Razor blades 0.3 mm thick cut moving plastic film on our slitter. Under each blade the film needs support on both sides of the cut, while the blade's edge dips a few millimetres below the film. Your part gives that support. It sits on a steel roller tube 90 mm in diameter, turns with it at up to about 1,000 rpm, and is moved along by hand whenever the strip widths change. Strips go down to 40 mm, so neighbours may stand that close, and spare ones are parked side by side on the same tube. Nothing may stand proud of the surface that carries the film. Each machine has 17, which makes 680 a year.

A plain turned ring does this. I make it 20 mm wide, half the narrowest strip, and 110 mm in diameter.

In the middle is a groove 2 mm wide and 6 mm deep. The 0.3 mm blade has room in it even if it is set slightly off centre, and a land of 9 mm carries the film on each side. Under the groove almost 4 mm of metal remains.

The bore is 90.1 mm, so the ring slides by hand on the 90 mm tube with little run-out. One radial M4 hole takes a set screw to hold it. The hole goes through the middle of one land, clear of the groove, and the wall is nearly 10 mm thick there, so an 8 mm screw ends about 2 mm below the surface.

C45 steel, blackened, stands up to the set screw and the odd touch of a blade. The land edges are left without a chamfer, so that the film is held right up to the cut.

CAD program (CadQuery, mm):

```python
"""Knife ring."""

import cadquery as cq

TUBE = 90
KNIFE_RING_D, KNIFE_RING_W, GROOVE_W, GROOVE_DEEP = 110, 20, 2, 6

land = (KNIFE_RING_W - GROOVE_W) / 2

groove = (
    cq.Workplane("XY", origin=(0, 0, land))
    .circle(KNIFE_RING_D / 2 + 1)
    .circle(KNIFE_RING_D / 2 - GROOVE_DEEP)
    .extrude(GROOVE_W)
)
drill = cq.Workplane("YZ", origin=(KNIFE_RING_D / 2, 0, land / 2)).circle(4 / 2).extrude(-15)

ring = (
    cq.Workplane("XY")
    .circle(KNIFE_RING_D / 2)
    .circle((TUBE + 0.1) / 2)
    .extrude(KNIFE_RING_W)
    .cut(groove)
    .cut(drill)
)

result = ring
```
